In a walking toy, this shaft carries the turn of a gearmotor out to a pinion inside the side wall. Distances are along the axis from the toy's centre plane, in mm.

- Motor shaft: 5.4 mm with flats 3.7 apart, ending at 18.5. The motor must slide out and back square to the axis, with this shaft left in place.
- Motor support: outer face at 12.4, with a 6 mm slot for the motor shaft, open to the side where the motor leaves.
- Wall: two wooden plates, 40.8 to 43.8 and 54 to 57, each with an 8.4 mm hole in which the shaft turns.
- Pinion: 9 mm thick, between the plates. Its bore is 8.15 mm round with flats 6.35 apart, and it is slid on from outside.
- The outer end may stand at most 1 mm beyond 57.
- The shaft must keep its own place endwise.
- 0.12 N m when stalled, about 92 rpm free.
- 4,000 a year, at a toy's price.

A fork, flats, a round journal and a collar in one small piece would take several turning and milling steps. At 4,000 a year a simple two-part mould is the better way, in ABS.

The shaft is 8 mm round with flats 6.2 mm apart, which key the pinion. The mould parts midway between the flats. The fork, 3.85 mm wide, is open towards both flats, so it needs no slide, and the motor can leave the same way. A 0.8 mm lead-in helps it back.

Stall puts 0.12 N m / 3.9 mm = 31 N on each tine, 3.8 mm from its root. An 11 mm hub makes the tines over 3 mm thick there; counted as 4.6 x 3 mm, they see 17 MPa, against about 40 for ABS.

The hub starts at 12.9 and an 11 mm collar ends at 40.3, leaving 0.5 mm of float each way. Pockets from both flats leave a 2 mm web, so no thick core is left to sink. The outer end is flush at 57, or 0.5 mm proud when the shaft has floated outward.

The model, in build123d:

```python
"""Drive shaft. Moulded along X from its fork, flats up and down, and cored from both flats to an even wall.

The fork takes the 3.7 flats of the TT gearmotor's shaft, which slide out sideways. Hub and collar keep it between the cheek, which is the motor support, and the wall.
x = 0 is the hub's inner end, 12.9 mm from the toy's centre plane."""

from math import radians, tan
from build123d import *

BOARD = 3  # the thinnest stock MDF
BOARD_TOL = 0.2  # MDF to 6 mm is sold this much over or under its thickness (EN 622-1)
THICKEST = BOARD + BOARD_TOL
FIT = 0.15  # the fork is this much wider than the motor shaft over its flats, and slides on them
LEAD_IN = 0.5
END_PLAY = 0.4  # of the pinion's three layers between the wall's plates, in the thickest board
HALF_WIDTH = 57  # to the outer plate's face
LEAST_GAP = 3 * THICKEST + END_PLAY  # least room between the wall's plates: three layers of the thickest board, and their play
GEAR_GAP = LEAST_GAP + BOARD_TOL
WALL = GEAR_GAP + 2 * BOARD
HALF_INSIDE = HALF_WIDTH - WALL
GEARBOX_W = 18.8
MOTOR_SHAFT_FLATS = 3.7
MOTOR_SHAFT_L = 37
CHEEK_Y = (GEARBOX_W + BOARD) / 2
SHAFT_D = 8
SHAFT_FLATS = 6.2
SHAFT_FLOAT = 0.5  # each way, between the cheek and the inner plate
SHAFT_START = CHEEK_Y + BOARD / 2 + SHAFT_FLOAT
SHAFT_L = HALF_WIDTH - SHAFT_START
FORK_W = MOTOR_SHAFT_FLATS + FIT
FORK_LEAD_IN = 0.8  # on both flats, for a motor that is slid in from the side up to 0.5 off centre
FORK_DEPTH = MOTOR_SHAFT_L / 2 + 2 * SHAFT_FLOAT - SHAFT_START
HUB_D, HUB_L = 11, 7.5
COLLAR_D, COLLAR_L = 11, 2
COLLAR_END = HALF_INSIDE - SHAFT_FLOAT - SHAFT_START
POCKET_W, POCKET_WEB, POCKET_END_WALL = 3.4, 2, 2
DRAFT = 3

radius, slope = SHAFT_D / 2, tan(radians(3 * DRAFT))
collar_start = COLLAR_END - COLLAR_L
lean = (COLLAR_D / 2 - radius) * slope
with BuildPart() as shaft:
    with BuildSketch():
        Polygon((0, 0), (0, HUB_D / 2), (HUB_L, HUB_D / 2), (HUB_L + HUB_D / 2 - radius, radius),
                (collar_start - lean, radius), (collar_start, COLLAR_D / 2), (COLLAR_END - lean, COLLAR_D / 2), (COLLAR_END, radius),
                (SHAFT_L - LEAD_IN, radius), (SHAFT_L, radius - LEAD_IN), (SHAFT_L, 0), align=None)
    revolve(axis=Axis.X)
    Box(2 * SHAFT_L, 2 * COLLAR_D, SHAFT_FLATS, mode=Mode.INTERSECT)
    for way in (1, -1):
        with BuildSketch(Plane((0, 0, way * SHAFT_FLATS / 2), (1, 0, 0), (0, 0, way))):
            start, stop = FORK_DEPTH + FORK_LEAD_IN + POCKET_END_WALL, SHAFT_L - POCKET_END_WALL
            with Locations(((start + stop) / 2, 0)):
                SlotOverall(stop - start, POCKET_W)
        extrude(amount=-(SHAFT_FLATS - POCKET_WEB) / 2, taper=DRAFT, mode=Mode.SUBTRACT)
        fillet(shaft.faces(Select.LAST).filter_by(Plane.XY).sort_by(lambda face: abs(face.center().Z))[0].edges(), POCKET_WEB / 3)
    with BuildSketch():
        RectangleRounded(2 * FORK_DEPTH, FORK_W, SHAFT_FLOAT)
    extrude(amount=SHAFT_FLATS, both=True, mode=Mode.SUBTRACT)
    chamfer(shaft.edges().filter_by(Axis.Z).group_by(Axis.X)[0], LEAD_IN)
    for way in (1, -1):
        with BuildSketch(Plane((0, 0, way * SHAFT_FLATS / 2), (1, 0, 0), (0, 0, way))):
            RectangleRounded(2 * (FORK_DEPTH + FORK_LEAD_IN), FORK_W + 2 * FORK_LEAD_IN, SHAFT_FLOAT + FORK_LEAD_IN)
        extrude(amount=-FORK_LEAD_IN, taper=45, mode=Mode.SUBTRACT)

result = shaft.part
```
